Each of a cleaning robot's two drive wheels needs a centre that carries a soft tyre, 66 mm across and 16 mm wide, on a gearbox axle. Measure z from the tyre's mid-plane toward the gearbox. The axle is 8 mm in diameter; from z 5.8 to its end it is 7.9 mm with two flats 6 mm apart, and there all its sides lean in by 0.52° toward the end. It ends at z −1.9 and has a pilot hole for a 2.9 mm screw in its end. A ball bearing's inner ring, 10.6 mm across, faces the wheel at z 5.8 and has to be clamped. The bearing sits in a fixed boss, 20 mm across, that reaches to z 4.4 and has a 14 mm opening in front of the bearing; the gearbox wall is at z 9. On the other side the room ends at z −9.7. The axle gives up to 0.6 N m and the wheel carries 11 N, among hair and grit. 100,000 a year.

The tyre is to be moulded onto the hub, so I choose ABS, to which a soft thermoplastic elastomer can bond. The rim is 52 mm across at its middle and falls away by 0.2 mm in radius to each edge. The mould parts on that crest, and the tyre hides the line and the gate.

A web 2 mm thick joins rim and boss in the middle, with six ribs on the side away from the gearbox. The other side stays open, so the rim surrounds the fixed bearing boss and hair has no straight way to the bearing.

The boss takes the axle's flats in a slot 6.1 mm across at its mouth, which narrows as the axle does. At 0.6 N m over 7.7 mm of length the plastic sees about 18 MPa at the edges, under half of ABS's yield. The boss ends at z 5.8, so one screw through its 2 mm floor clamps hub, bearing ring and axle together. The axle stops 0.6 mm short of that floor.

CAD program (FreeCAD, mm):

```python
"""Wheel hub. Here z starts at the gearbox wall, so the tyre's mid-plane lies at z -9; +z points toward the gearbox."""

import math
import FreeCAD as App
import Part
from FreeCAD import Vector

DRAFT = 0.6
LEAST_DRAFT = 0.52
FILLET = 1.2
RIB_FILLET = 0.5
CLEAR = {2.2: 2.4, 2.9: 3.2}
TYRE_W = 16
HUB_R = 26
TRACK = 225
TYRE_IN, TYRE_OUT = (TRACK - TYRE_W) / 2, (TRACK + TYRE_W) / 2
CASE_Y = TYRE_OUT + 1
AXLE_D, AXLE_FLATS, BEARING = 8, 6, (8, 16, 5)  # ball bearing 688


def outline(*corners):
    """A polygon; a corner (x, z, r) is rounded."""
    points = [Vector(c[0], 0, c[1]) for c in corners]
    stops, arcs = [], []
    for i, corner in enumerate(corners):
        p = points[i]
        if len(corner) == 2:
            stops.append((p, p))
            continue
        r = corner[2]
        u = (points[i - 1] - p).normalize()
        v = (points[(i + 1) % len(points)] - p).normalize()
        half = u.getAngle(v) / 2
        reach = r / math.tan(half)
        middle = p + (u + v).normalize() * (r / math.sin(half) - r)
        start, end = p + u * reach, p + v * reach
        stops.append((start, end))
        arcs.append((i, Part.Arc(start, middle, end).toShape()))
    arcs = dict(arcs)
    edges = []
    for i in range(len(stops)):
        if i in arcs:
            edges.append(arcs[i])
        edges.append(Part.makeLine(stops[i][1], stops[(i + 1) % len(stops)][0]))
    return Part.Face(Part.Wire(edges))


def prism(x0, x1, y0, y1, start, end, lean=DRAFT):
    """A rectangular block from one level down to another; its sides lean in by the draft on the way."""
    depth = start - end
    d = depth * math.tan(math.radians(lean))
    block = Part.makeWedge(x0, 0, y0, y0 + d, x0 + d, x1, depth, y1, y1 - d, x1 - d)
    place = App.Placement(Vector(0, 0, start), App.Rotation(Vector(1, 0, 0), -90))
    return block.transformed(place.toMatrix())


def lathe(*profile):
    """Revolves a profile of (r, z) corners about the upright axis."""
    return outline(*profile).revolve(Vector(0, 0, 0), Vector(0, 0, 1), 360)


def cored_flats(d, across, mouth, floor):
    """A deep hole with two flats, which narrows from its mouth."""
    depth = mouth - floor
    lean = depth * math.tan(math.radians(LEAST_DRAFT))
    cone = Part.makeCone(d / 2, d / 2 - lean, depth, Vector(0, 0, mouth), Vector(0, 0, -1))
    return cone.common(prism(-d, d, -across / 2, across / 2, mouth, floor, LEAST_DRAFT))


BEARING_Z = (-3.2, -3.2 + BEARING[2])
HUB_END = TYRE_IN - CASE_Y + 3.5
HUB_Z = (TYRE_IN - CASE_Y, TYRE_OUT - CASE_Y)
WHEEL_MID = sum(HUB_Z) / 2


def rib_joints(hub, turn, web, top):
    """The edges where a rib meets the web, the boss and the rim; the rib's long top edges stay sharp."""
    edges = []
    for e in hub.Edges:
        c = turn.inverted().multVec(e.CenterOfMass)
        beside_rib = 5 < c.x < HUB_R - 1.5 and abs(c.y) < 0.75
        if beside_rib and top - 0.01 < c.z < web - 0.99 and e.Length < 17:
            edges.append(e)
    return edges


def make_wheel_hub():
    (z0, z1), web = HUB_Z, WHEEL_MID
    hub = lathe((HUB_R - 0.2, z0), (HUB_R, web), (HUB_R - 0.2, z1), (HUB_R - 1.9, z1), (HUB_R - 2.1, web + 1, FILLET), (5.4, web + 1, FILLET), (5.2, BEARING_Z[0]), (0, BEARING_Z[0]),
                (0, HUB_END), (5.3, HUB_END), (5.4, web - 1, FILLET), (HUB_R - 2.1, web - 1, FILLET), (HUB_R - 1.9, z0))
    rib = prism(5, HUB_R - 1.5, -0.7, 0.7, web, HUB_END + 0.5)
    for k in range(6):
        turn = App.Rotation(Vector(0, 0, 1), 60 * k)
        hub = hub.fuse(rib.rotated(Vector(0, 0, 0), Vector(0, 0, 1), 60 * k)).removeSplitter()
        hub = hub.makeFillet(RIB_FILLET, rib_joints(hub, turn, web, HUB_END + 0.5))
    hub = hub.cut(cored_flats(AXLE_D, AXLE_FLATS + 0.1, BEARING_Z[0], HUB_END + 2))
    return hub.cut(Part.makeCylinder(CLEAR[2.9] / 2, 2, Vector(0, 0, HUB_END)))


result = make_wheel_hub()
Part.show(result)
```
